On the tail of a toy-sized robot car sits a camera, and this is the platform under its mount. Datum: x from the centre line, y back from the car's front, z up from its underside.

- It rests at z = 53 on two walls, 4 mm thick with outer faces at x = ±40, from y = 159 to 206.
- A tail board 6 mm thick, centred on y = 203, has a square-cornered post 30 mm wide that rises to z = 55 and must locate the platform. Beside the post, out to x = ±33, the board is notched down to z = 41, which gives the rear bolt's nut room.
- The mount's foot covers 76 x 40 mm, centred on y = 193. Its M3 bolts are at (24, 183) and (-24, 203).
- Loads: a 2 N camera, and a child's hand with 50 N at (0, 186).
- Build 50 a year, for indoor use.

The hand decides the thickness. Between the walls the span is 72 mm, so 50 N at the middle gives 900 N mm. A 40 mm strip of 4 mm plywood, ignoring the tail board's help, then sees 900 / 107 = 8 MPa, which plywood carries easily.

The plate is 80 mm wide, flush with the walls. It runs from y = 159 to 213, 7 mm past the walls, because the mount's foot reaches that far.

A pocket 2 mm deep in the underside drops over the post and sets the deck's place front to back before the glue grips. The router leaves 2.5 mm corners and the post's are square, so the pocket is 34 mm long for a 30 mm post. It is 6.2 mm wide for the 6 mm post, but its corners begin 0.5 mm short of the post's ends and leave 0.1 mm of play front to back. Across, the deck's edges are set flush with the walls, for which the corners leave 0.2 mm each way.

Two 3.2 mm holes take the mount's bolts. Four 1 mm holes start brads, two into the walls and two into the post.

The model, in OpenSCAD:

```openscad
// Deck, lying underside up: y runs forward from its front edge (the car's y = 159), z down from its top (the car's z = 57).

$fn = 96;
eps = 0.01;

PLY = 4;
BOX_W = 80;
REBATE = PLY / 2;
BOX_L = 206;
DECK_FROM = 159;
DECK_L = 54;
TAIL_T = 6;
TAIL_POST_W = 30;
MORTISE_PLAY = 0.2;
TAIL_Y = BOX_L - TAIL_T / 2;
ROUTED_R = 2.5;
BRAD_PILOT = 1;
DECK_BRADS = [[(BOX_W - PLY) / 2, 167], [10, TAIL_Y]];
CLEAR_3 = 3.2;
MOUNT_Y = 193;
MOUNT_BOLTS = [[24, -10], [-24, 10]];
BOTH = [1, -1];  // the car's left, then its right
DECK_BOLT_HOLES = [for (p = MOUNT_BOLTS) [p.x, DECK_FROM - MOUNT_Y - p.y]];
DECK_BRAD_HOLES = [for (p = DECK_BRADS, s = BOTH) [s * p.x, DECK_FROM - p.y]];

module deck_mortise() {
    translate([0, DECK_FROM - TAIL_Y])
        offset(r = ROUTED_R) offset(delta = -ROUTED_R)
            square([TAIL_POST_W + 2 * ROUTED_R - 1, TAIL_T + MORTISE_PLAY], center = true);
}

module holes(places, d) {
    for (p = places)
        translate([p.x, p.y, -eps])
            cylinder(h = PLY + 2 * eps, d = d);
}

module deck() {
    difference() {
        translate([-BOX_W / 2, -DECK_L, 0])
            cube([BOX_W, DECK_L, PLY]);
        translate([0, 0, PLY - REBATE])
            linear_extrude(REBATE + eps)
                deck_mortise();
        holes(DECK_BOLT_HOLES, CLEAR_3);
        holes(DECK_BRAD_HOLES, BRAD_PILOT);
    }
}

deck();
```
